A pressure cooker's pot is lifted by one long handle. This piece joins the handle to the round wall, without any screw hole in the pot. Distances are from the pot's axis, heights from the rivets' level.

- The wall's outside radius is 89.5 mm. Two 5 mm rivets go through it at height 0, at 13.5° to either side of the handle line.
- The handle's root seats on an upright face 100 mm from the axis. Two M5 screws, 0.8 mm pitch, pull it on from outside, on the handle line at heights of ±5.5 mm; their tips reach in to 95.3 mm.
- The handle's pocket, 57.8 mm wide and 25.3 mm high, slips over the piece and steadies it.
- The hand lifts with 50 N at 190 mm; a margin of 1.5 is wanted.
- Steam, splashes and 120 °C at the wall.
- 200,000 a year.

A bridge does this: a flat middle for the handle, two legs, and two feet turned 13.5° to lie against the wall at the rivets. It is stamped in a progressive die from 2 mm stainless 304, with inside bends of 2 mm.

Two millimetres would give an M5 screw only 2.5 turns of thread. The die therefore draws a collar 1.7 mm deep behind each hole, which makes 3.7 mm, or 4.6 turns. The collars end nearly 7 mm short of the pot, and the screw tips have room too.

The strip is 24.5 mm high, close to what the pocket allows, because height holds the tilt. The lift gives 50 × (190 − 90) = 5,000 N·mm. The feet pivot on an edge, 12.25 mm from the rivets, so the two rivets share about 410 N. That is some 10 MPa in each, or 16 MPa at the wanted margin.

The model, in FreeCAD:

```python
"""Pot bracket. A bridge with two tapped collars drawn behind it; its feet lie on the pot's wall. The origin is the middle of its outer face."""

import FreeCAD as App
import Part
from FreeCAD import Vector
from math import cos, radians, sin, tan

POT_R = 89.5
SCREW_D = 5
TAPPED_COLLAR_H = 1.7
BRACKET_T = 2
BRACKET_BEND_R = 2
BRIDGE_X, BRIDGE_W, BRIDGE_H, BRIDGE_SPAN = -100, 25.5, 24.5, 28.5
BRIDGE_SCREWS, FOOT_ANGLE = (-5.5, 5.5), 13.5
POT_RIVET_D = 5
RIVET_PLAY = 0.2


def slope(angle):
    return tan(radians(angle))


def bridge_line():
    """Half of the bridge's middle line: its shoulder, its knee and the foot's end."""
    rivet_r = POT_R + BRACKET_T / 2
    rivet_x = -BRIDGE_X - rivet_r * cos(radians(FOOT_ANGLE))
    rivet_y = rivet_r * sin(radians(FOOT_ANGLE))
    leg_y = (BRIDGE_W - BRACKET_T) / 2
    knee, toe = [(rivet_x + (y - rivet_y) * slope(FOOT_ANGLE), y) for y in (leg_y, BRIDGE_SPAN)]
    return (BRACKET_T / 2, leg_y), knee, toe


shoulder, knee, toe = bridge_line()

# Half of the profile: the corners of its outer and inner sides
half_t = BRACKET_T / 2
knee_dx = half_t * slope((90 - FOOT_ANGLE) / 2)
toe_dx, toe_dy = half_t * cos(radians(FOOT_ANGLE)), half_t * sin(radians(FOOT_ANGLE))
outer_shoulder = (shoulder[0] - half_t, shoulder[1] + half_t)
inner_shoulder = (shoulder[0] + half_t, shoulder[1] - half_t)
outer_knee = (knee[0] - knee_dx, knee[1] + half_t)
inner_knee = (knee[0] + knee_dx, knee[1] - half_t)
outer_toe = (toe[0] - toe_dx, toe[1] + toe_dy)
inner_toe = (toe[0] + toe_dx, toe[1] - toe_dy)

profile = [(0, 0), outer_shoulder, outer_knee, outer_toe, inner_toe, inner_knee, inner_shoulder, (BRACKET_T, 0), (0, 0)]
outline = Part.makePolygon([Vector(x, y, -BRIDGE_H / 2) for x, y in profile])
half = Part.Face(outline).extrude(Vector(0, 0, BRIDGE_H))
for corner, radius in (
    (outer_shoulder, BRACKET_BEND_R + BRACKET_T),
    (inner_shoulder, BRACKET_BEND_R),
    (outer_knee, BRACKET_BEND_R),
    (inner_knee, BRACKET_BEND_R + BRACKET_T),
):
    point = Vector(*corner, 0)
    edge = min(half.Edges, key=lambda e: e.CenterOfMass.distanceToPoint(point))
    half = half.makeFillet(radius, [edge])
bridge = half.fuse(half.mirror(Vector(0, 0, 0), Vector(0, 1, 0))).removeSplitter()

# Tapped collars
collar_h = BRACKET_T + TAPPED_COLLAR_H
for z in BRIDGE_SCREWS:
    collar = Part.makeCylinder((SCREW_D + BRACKET_T) / 2, collar_h, Vector(0, 0, z), Vector(1, 0, 0))
    bridge = bridge.fuse(collar).removeSplitter()
for z in BRIDGE_SCREWS:
    bridge = bridge.cut(Part.makeCylinder(SCREW_D / 2, 4 * collar_h, Vector(-2 * collar_h, 0, z), Vector(1, 0, 0)))

# Rivet holes, square to the pot's wall
rivet = Part.makeCylinder(
    (POT_RIVET_D + RIVET_PLAY) / 2,
    3 * BRACKET_T,
    Vector(-POT_R - BRACKET_T - 3 * BRACKET_T / 2, 0, 0),
    Vector(1, 0, 0),
)
for side in (-1, 1):
    hole = rivet.rotated(Vector(0, 0, 0), Vector(0, 0, 1), side * FOOT_ANGLE)
    bridge = bridge.cut(hole.translated(Vector(-BRIDGE_X, 0, 0)))

result = bridge
Part.show(result)
```
